Link between shoulder and elbow of a desktop robot arm. Datum: shoulder axis and the link's middle plane; z up the link, x back, y to the far side.

- Elbow at z = 195: M4 axle; forearm 11 mm thick, 13 over its bearings, folding to 42° from the link.
- A rod behind comes within 13.8 mm of the line between the axes.
- Drive pulley against y = 19.5: screws 11.5 mm above and below the axis, two 3 mm dowels 10.5 mm out on a diagonal.
- F604 bearing, y = -7 to -3, flange on the near side; then an 8 mm spacer.
- Crank from y = -13, with a 17.4 mm spigot 2 mm long.
- Leaning 21° back, the link meets a switch and a plumb stop under the axis, 18 to 26 mm down, y = -2.5 to 9.

Loads: 2.5 N m from the pulley, 20 N sideways at the elbow. 200 a year.

The sideways knock governs. It bends the fork most: one 5.5 mm prong alone would see 20 x 37 / 129 = 5.7 MPa. PETG stands that if the layers run along the link, so it is printed lying on its flat back.

That back stays 12.5 mm from the axes' line, which clears the rod by 1.3 mm. The link is 25 mm wide and up to 31 mm deep, and six windows 15 mm wide take out material. The fork's slot is 14 mm wide with its floor 37 mm under the elbow, so the forearm can fold. Steel sleeves in 5.97 mm seats let the axle clamp metal only.

The foot reaches out to y = 19.5 for the pulley. Two dowels take its torque: 2.5 / 0.021 = 120 N each. From the near side a stepped bore holds spigot, bearing and spacer; its roof is pointed, because it lies flat on the printer. A heel of 26 mm radius meets stop and switch.

The model, in CadQuery:

```python
"""Upper arm."""

import math
import cadquery as cq

LEAN_RANGE = (-21, 80)
LINK = 195  # upper arm, forearm and all three rods, pin to pin
GAP = 0.5  # between links that pass each other
LEAD = 0.4  # lead-in of bores, and edge break on the bed
TIGHT = 0.07  # seats are reamed or bored so much under their bearing
REAMER_SHORT = 0.5  # a reamer stops so far short of the drill
SLIDE = 0.3  # play of a printed piece in its printed guide
FLOAT = 0.25  # under the second flange of a pair: the axle clamps the inner rings, not the balls
PILOT_29 = 2.5
DOWEL_D = 3
DOWEL_HOLE_L = 6.5
DOWEL_PRESS = DOWEL_D - 0.03
PIVOT_BEARING = (4, 12, 4, 6.2, 10)  # F604
PIVOT_FLANGE_D, PIVOT_FLANGE_T = 13.5, 1
PIVOT_SEAT = PIVOT_BEARING[1] - TIGHT
FLANGE_ROOM = PIVOT_FLANGE_D + 0.4
SLEEVE_D = 6
SLEEVE_SEAT = SLEEVE_D - 0.03  # reamed
SPACER_D = 8
HUB_SPACER = 6
SPACER_ROOM = SPACER_D + SLIDE  # bores that keep a spacer in line until its axle is in
PULLEY_IN = 19.5
HUB_SCREW_R = 11.5
HUB_DOWEL_R = 10.5
ARM_HALF, ARM_BACK, ARM_TOP, FORK_HALF, FORK_Z = 12.5, 12.5, 10, 7, 158
ARM_FRONT = [(-11.5, LINK + ARM_TOP), (-13, FORK_Z), (-18.5, 68), (-17.5, 30), (-15.5, -6)]
ARM_WINDOWS, ARM_WINDOW_W = [(38, 53), (59, 73), (79, 96), (99, 115), (118, 132), (137, 150)], 15
FOOT_R = 15.5
HEEL_R = 26  # meets the shoulder's home switch and stop
CRANK_IN = ARM_HALF + GAP
FOOT_SINK = ARM_HALF - CRANK_IN + HUB_SPACER  # the foot's bearing lies this far under the near face
FOOT_SEAT = FOOT_SINK + PIVOT_BEARING[2] + 2 * REAMER_SHORT  # depth of its seat, with the reamer's run-out
SPIGOT_D, SPIGOT_L = 17.4, 2  # keeps the crank on the foot until the axle is in
WEB_T = 5.5
SHOULDER_SWITCH_AT = (3, 141)


def at_angle(r, angle):
    return r * math.cos(math.radians(angle)), r * math.sin(math.radians(angle))


def side(y):
    """The plane of the linkage at y: its sketches are in x and z, and extrude toward -y."""
    return cq.Workplane("XZ", origin=(0, y, 0))


def cone(start, way, length, d, end_d):
    """A cone from start along way."""
    return cq.Solid.makeCone(d / 2, end_d / 2, length, cq.Vector(*start), cq.Vector(*way))


def bore(mouth, way, depth, d, lead):
    """A hole from its mouth along way, with a lead-in there."""
    hole = cq.Solid.makeCylinder(d / 2, depth, cq.Vector(*mouth), cq.Vector(*way))
    return cq.Workplane(obj=hole).union(cone(mouth, way, lead, d + 2 * lead, d))


def teardrop(d, depth):
    """A hole into the near face, with its roof toward -x."""
    r = d / 2
    k = r / math.sqrt(2)
    return (
        side(-ARM_HALF)
        .moveTo(-k, -k)
        .threePointArc((r, 0), (-k, k))
        .lineTo(-2 * k, 0)
        .close()
        .extrude(-depth)
    )


def hub_holes(clock):
    """Places of the two screws and the two dowels that fix an arm pulley."""
    return [at_angle(HUB_SCREW_R, clock + a) for a in (90, 270)], [at_angle(HUB_DOWEL_R, clock + a) for a in (45, 225)]


NEAR = (0, -1, 0)
FAR = (0, 1, 0)
FAR_SCREWS, FAR_DOWELS = ([(x, -z) for x, z in places] for places in hub_holes(0))

foot = [(-FOOT_R, -6), (-7, -FOOT_R), (7, -FOOT_R), (ARM_BACK, 5.5 - FOOT_R)]
arm = (
    side(ARM_HALF)
    .polyline([*ARM_FRONT, *foot[1:], (ARM_BACK, LINK + ARM_TOP)])
    .close()
    .extrude(2 * ARM_HALF)
    .edges("|Y")
    .edges(">Z")
    .fillet(4)
    .faces("|Y")
    .edges()
    .chamfer(0.8)
)

# boss that carries the far pulley
boss = (
    side(PULLEY_IN)
    .polyline([*foot, *[(x, -z) for x, z in reversed(foot)]])
    .close()
    .extrude(PULLEY_IN - ARM_HALF + 1)
)
arm = arm.union(boss)

# heel
face = -90 - LEAN_RANGE[0]  # plumb when it meets its stop
heel = (
    side(ARM_HALF)
    .polyline([
        at_angle(12, face),
        at_angle(HEEL_R, face),
        (ARM_BACK, -math.sqrt(HEEL_R ** 2 - ARM_BACK ** 2)),
        foot[-1],
    ])
    .close()
    .extrude(ARM_HALF - SHOULDER_SWITCH_AT[0] + WEB_T - GAP)
)
arm = arm.union(heel)

# windows, and the fork, open at the top
openings = [(ARM_WINDOW_W, low, high) for low, high in ARM_WINDOWS]
openings.append((2 * FORK_HALF, FORK_Z, 2 * LINK - FORK_Z))
for width, low, high in openings:
    arm = arm.cut(
        cq.Workplane(origin=(0, 0, (low + high) / 2))
        .box(50, width, high - low)
        .edges("|X")
        .fillet(1)
    )

for y, way in ((-ARM_HALF, FAR), (ARM_HALF, NEAR)):
    arm = arm.cut(bore((0, y, LINK), way, ARM_HALF, SLEEVE_SEAT, LEAD))

# stepped bore for the crank's spigot, an F604 bearing and the long spacer, with a teardrop roof as it lies on the printer
sink = FOOT_SINK + PIVOT_FLANGE_T + FLOAT
for d, depth in (
    (SPIGOT_D + 2 * SLIDE, SPIGOT_L),
    (FLANGE_ROOM, sink),
    (PIVOT_SEAT, FOOT_SEAT),
    (SPACER_ROOM, ARM_HALF + PULLEY_IN),
):
    arm = arm.cut(teardrop(d, depth))
arm = (
    arm
    .cut(cone((0, sink - ARM_HALF, 0), FAR, 0.3, PIVOT_SEAT + 2 * 0.3, PIVOT_SEAT))
    .cut(cone((0, FOOT_SEAT - ARM_HALF, 0), FAR, (PIVOT_SEAT - SPACER_ROOM) / 2, PIVOT_SEAT, SPACER_ROOM))
    .cut(cone((0, PULLEY_IN, 0), NEAR, LEAD, SPACER_ROOM + 2 * LEAD, SPACER_ROOM))
)
for x, z in FAR_SCREWS:
    arm = arm.cut(bore((x, PULLEY_IN, z), NEAR, 8, PILOT_29, LEAD))
for x, z in FAR_DOWELS:
    arm = arm.cut(bore((x, PULLEY_IN, z), NEAR, DOWEL_HOLE_L, DOWEL_PRESS, LEAD))

result = arm
```
